- Ties a flat upright mast plate to the round casing of a furnace, on the mast's centreline. The mast guides the column of a swinging lid.
- Datum: furnace axis (radius) and floor (height).
- Casing: outside radius 700 mm, top at 1678. A rim of radius 710 surrounds it from 1630 up.
- Mast plate: its back is 730 mm from the axis, from 200 to 1700 high.
- Two cable conduits of 16 mm cross between casing and mast, at radius 709 and heights 908 and 1490.
- Load with the lid over the furnace: 4 kN toward the casing at height 1655, and 4 kN away from it at 1142. With the lid aside the load turns sideways, and the mast plate and its side webs take most of it. Two side webs help only between 370 and 1530.
- Indoors; 30 needed yearly.

Above 1530 mm no web helps, so the rib alone must back the mast where the column pushes toward the casing. It therefore runs the full height, from 200 mm to the casing's top at 1678.

It is a welded-in strip of 15 mm S235 plate, 30 mm wide to fill the gap between casing and mast. Cutting from plate gives the notches in the same pass.

At the upper push, 4 kN over the 48 mm of rib that bears on the rim gives 4000 / (48 x 15) = 5.6 MPa. The upper end is stepped back to radius 710 for the rim, with 2 mm free beneath it.

Each conduit passes through a notch 18 mm deep and 32 high, open toward the casing. That clears the tube by 1 mm in depth and 8 above and below, and leaves 12 mm of rib unbroken along the mast.

The part in CadQuery (millimetres):

```python
"""Mast rib."""

import cadquery as cq

SHELL_R = 700
DECK_Z = 1690
DECK_T = 12
SHELL_TOP = DECK_Z - DECK_T
RIM_R, RIM_Z = 710, 1630
RIM_NOTCH = [(RIM_R, RIM_Z - 2), (SHELL_R, RIM_Z - 2)]
MAST_X = -745
MAST_T = 15
MAST_Z = 200
CONDUIT_D = 16
CONDUIT_R = 709
CONDUIT_ZS = (908, 1490)


def slab(outline, t, plane="XZ"):
    """A plate of that outline, half of it on either side of the plane."""
    return cq.Workplane(plane).polyline(outline).close().extrude(t / 2, both=True)


front = -MAST_X - MAST_T
deep, half = CONDUIT_R + CONDUIT_D / 2 + 1, CONDUIT_D
notches = [corner for z in reversed(CONDUIT_ZS) for corner in ((SHELL_R, z + half), (deep, z + half), (deep, z - half), (SHELL_R, z - half))]

result = slab([(SHELL_R, MAST_Z), (front, MAST_Z), (front, SHELL_TOP), (RIM_R, SHELL_TOP), *RIM_NOTCH, *notches], MAST_T)
```
